In a diffusion pump, oil vapour leaves a stack of rings through narrow gaps and drives gas downward. This ring forms one nozzle over the ring below and leads the remaining vapour up to the next.

Heights are from the top face of the ring below.
- That ring has an outside radius of 188 and an outer corner rounded to 6. Three spacers on it, at radius 174, are 10 high with 5 mm pegs above.
- The nozzle must aim down and outward, with a throat of 1.5 to 6 mm all round.
- At the top, a flat face at 192 carries three more spacers at radius 144, in line with the lower ones and with 5 mm pegs below.
- The pump's shell has an inside radius of 224.4. Gas comes down between it and this part, and is thinner higher up.
- The stages above and a spring press down with about 70 N.
- Vacuum, silicone oil vapour, about 230 °C. It is lifted out for washing.
- Quantity: 150 a year.

One spun shell can be nozzle, shoulder and chimney together, so no joint inside the stage can leak vapour. I use 2 mm 3003 aluminium, which spins well and is light to lift out. The form never narrows on the way down, so it leaves its block freely.

The shoulder is a flat ring that rests on the three lower spacers. Outside it the skirt drops 32 while it widens by 14, which aims the vapour about 24° outward from straight down. Between the skirt and the rounded corner below, the throat is 4.4. The spacers set that gap, so it needs no adjustment.

The skirt's edge stays 22 mm from the shell. Above the shoulder the chimney narrows to a middle radius of 157, which leaves 66 mm to the shell for the thinner gas there.

The top turns inward as a lip 24 wide, the seat for the next spacers. Both rings of holes are 5.5 for the 5 mm pegs, so the stages drop together by hand and stay centred.

The part in build123d (millimetres):

```python
"""Lower stage. Its z = 0 is the middle of the top lip's wall, 191 above the top face of the ring below."""

from math import cos, radians, sin
from build123d import *

def polar(radius, angle, z=0):
    return Vector(radius * cos(radians(angle)), radius * sin(radians(angle)), z)


JET_T, JET_FILLET, JET_LIP, SKIRT_OUT, SKIRT_DROP = 2, 5, 24, 14, 32
JETS = [(187, 448), (157, 640), (121, 830), (47, 1068)]  # radius and height of each chimney's lip
JET_CONES = {1: 30, 2: 50, 3: 90}  # height of the cone above each skirt
SPACER_H = 10
PEG_HOLE = 5.5
SPACER_IN = 13
JET_GAP = SPACER_H + JET_T


def folded(middle, t, radius=None):
    """The section of a sheet along its middle line; bends have one thickness inside unless said."""
    with BuildSketch() as section:
        with BuildLine():
            FilletPolyline(middle, radius=radius or 1.5 * t)
        trace(line_width=t)
    return section.sketch


def skirt_line(radius, z):
    return [(radius, z), (radius + SKIRT_OUT, z - SKIRT_DROP)]


def stage_line(n):
    """Lip, chimney, cone, the shoulder that stands on the spacers, and the nozzle's skirt."""
    (below, below_z), (radius, z) = JETS[n - 1], JETS[n]
    shoulder = below_z + JET_GAP - z
    return [(radius - JET_LIP, 0), (radius, 0), (radius, shoulder + JET_CONES[n]), (below - JET_LIP, shoulder), *skirt_line(below, shoulder)]


def spacer_places(n, z=0):
    """The three spacers on lip n."""
    return [polar(JETS[n][0] - SPACER_IN, a, z) for a in (0, 120, 240)]


def stage_pegs(n):
    return spacer_places(n) + spacer_places(n - 1, stage_line(n)[-2][1])


middle = stage_line(1)
pegs = stage_pegs(1)

with BuildPart() as piece:
    with BuildSketch(Plane.XZ):
        add(folded(middle, JET_T, JET_FILLET))
    revolve()
    for at in pegs:
        with Locations(at):
            Hole(PEG_HOLE / 2, JET_T)

result = piece.part
```
